Design the moving surface on the right fin of a drone's tail. Both fins' surfaces together steer pitch and yaw.

Measure y along the fin from the boom's axis and x aft from the hinge line, in mm. The fin's space runs from y 35 to 253.7. The outline continues the fin's symmetric section: at the hinge 13 thick at the root and 9.4 at the top, with the trailing edge at x 68 and x 46. The surface turns on a 3 carbon rod, 42 degrees one way and 35 the other, in a hollow that leaves 0.6 round a nose centred on the hinge.

A metal horn, 2 thick, plugs in from the inner face, which looks down toward the other fin, at y 77.5 to 79.5, with two tenons at x 5 to 10.5 and x 13.5 to 19. The pushrod pulls 17 from the hinge, with up to 5 N in cruise and 16 N if the servo stalls at full throw. It must be light, since it hangs behind its hinge. 60 a year.

Low loads and a need for lightness lead to foaming PLA with a 0.8 mm skin. The surface prints upright on its root rib, which is 1.2 mm thick; the top end stays open.

The nose is a round about the hinge line, 6.5 mm in radius at the root and 4.7 at the top, so the gap to the fin stays 0.6 mm at every angle. A web and a sleeve along the hinge hold the rod in a 3.3 mm bore over the full length. That spreads the load, so no separate hinges are needed. Another 0.6 mm is left free at each end.

The skin alone would tear at the horn. There I leave a solid block, which grows out of the web at about 45 degrees and so prints without support. Two slots in it take the tenons with 0.1 mm for glue, and they go just past mid-thickness, so the far skin stays closed.

CAD program (CadQuery, mm):

```python
"""Ruddervator right.

y runs along the fin from the boom's axis. x runs forward here, with the hinge line at x = -764; the inner face, with the horn's slots, is toward -z.
"""

import math
import cadquery as cq

TUBE_PLAY = 0.3  # printed bore over a carbon tube
GLUE_GAP = 0.1
LEAD_IN = 0.4
TRAILING_EDGE = 1
SKIN, RIB = 0.8, 1.2  # two beads
HINGE_ROD = 3
END_GAP = 0.6
ARM_T = 2
ARM_AT = 5.5
HORN_TOP = 0.5
HORN_TENONS = [(-5, -10.5), (-13.5, -19)]
RUDDER_SERVO_Y = 72
BOOM_Z = 100
LEAN, BRIDGE_Z, CORNER_RADIUS = 45, 297, 60
CORNER_CUT = CORNER_RADIUS * math.tan(math.radians(LEAN / 2))
FIN_TOP = (BRIDGE_Z - BOOM_Z) / math.sin(math.radians(LEAN)) - CORNER_CUT
FIN_ROOT = 35
FIN_LEAD, FIN_CHORD, FIN_THICK = (-635, -704), (201, 106), (18.5, 11)  # at the boom, at the top
RUDDER_X = -764


def block(x, y, z):
    """A block between two values on each axis."""
    size = [abs(b - a) for a, b in (x, y, z)]
    return cq.Workplane("XY", origin=(sum(x) / 2, sum(y) / 2, sum(z) / 2)).box(*size)


def fin_station(y):
    lead, chord, thick = (a + (b - a) * y / FIN_TOP for a, b in (FIN_LEAD, FIN_CHORD, FIN_THICK))
    return y, lead, chord, thick / chord


def foil_point(station, t):
    """The NACA four-digit outline: t is the root of the share of the chord, negative on the underside."""
    y, lead, chord, thickness = station
    u = t * t
    half = 5 * thickness * chord * (0.2969 * abs(t) - 0.126 * u - 0.3516 * u**2 + 0.2843 * u**3 - 0.1036 * u**4) + TRAILING_EDGE * u / 2
    return cq.Vector(lead - u * chord, y, math.copysign(half, t))


def foil_sides(station, wall, start, steps):
    """Top and underside from start to the trailing edge, or the inside of a skin of that wall."""
    end = 1
    while wall and (foil_point(station, end) - foil_point(station, -end)).z < 2 * wall + TRAILING_EDGE:
        end -= 0.0005

    def inset(t):
        way = (foil_point(station, t + 1e-5) - foil_point(station, t - 1e-5)).normalized()
        return foil_point(station, t) + cq.Vector(-way.z, 0, way.x) * wall

    sides = []
    for side in (1, -1):
        step = side * (end - start) / steps
        places = [side * start + k * step for k in range(steps + 1)]
        ways = [(inset(t + 1e-3) - inset(t - 1e-3)) * (step / 2e-3) for t in (places[0], places[-1])]
        sides.append(
            cq.Edge.makeSpline([inset(t) for t in places], tangents=ways, parameters=list(range(steps + 1)), scale=False)
        )
    return sides


def flap(y0, y1, wall=0):
    """A control surface: the aerofoil behind the hinge, with a round nose about it."""
    wires = []
    for y in (y0, y1):
        station = fin_station(y)
        start = math.sqrt((station[1] - RUDDER_X) / station[2])
        nose_radius = foil_point(station, start).z
        top, under = foil_sides(station, wall, start, 3)
        nose = cq.Edge.makeThreePointArc(
            under.startPoint(), cq.Vector(RUDDER_X + nose_radius - wall, y, 0), top.startPoint()
        )
        tail = cq.Edge.makeLine(top.endPoint(), under.endPoint())
        wires.append(cq.Wire.assembleEdges([top, tail, under, nose]))
    return cq.Workplane(obj=cq.Solid.makeLoft(wires, True))


y0, y1 = FIN_ROOT + END_GAP, FIN_TOP - END_GAP
horn_y = RUDDER_SERVO_Y + ARM_AT
x = RUDDER_X

# Leaves a shear web and a sleeve for a carbon tube standing in a section's hollow.
web = block((x - SKIN / 2, x + SKIN / 2), (y0 - 1, y1 + 2), (-30, 30))
sleeve = (
    cq.Workplane("XZ", origin=(x, y0 - 1, 0))
    .circle((HINGE_ROD + TUBE_PLAY) / 2 + SKIN)
    .extrude(-(y1 - y0 + 3))
)
horn_seat = (
    cq.Workplane("XY")
    .polyline([(x, horn_y - 22), (x, horn_y + ARM_T + 2), (x - 22, horn_y + ARM_T + 2), (x - 22, horn_y - 2)])
    .close()
    .extrude(30, both=True)
)
hollow = flap(y0 + RIB, y1 + 1, SKIN).cut(web).cut(sleeve).cut(horn_seat)

# A bore along the span with a lead-in at its first end.
bore_r = (HINGE_ROD + TUBE_PLAY) / 2
bore_length = y1 + 1 - y0
span_bore = (
    cq.Workplane("XY", origin=(x, y0, 0))
    .polyline([(0, 0), (bore_r + LEAD_IN, 0), (bore_r, LEAD_IN), (bore_r, bore_length), (0, bore_length)])
    .close()
    .revolve(360, (0, 0, 0), (0, 1, 0))
)

result = flap(y0, y1).cut(hollow).cut(span_bore)
for front, rear in HORN_TENONS:
    result = result.cut(
        block(
            (x + front + GLUE_GAP, x + rear - GLUE_GAP),
            (horn_y - GLUE_GAP, horn_y + ARM_T + GLUE_GAP),
            (-30, HORN_TOP),
        )
    )
```
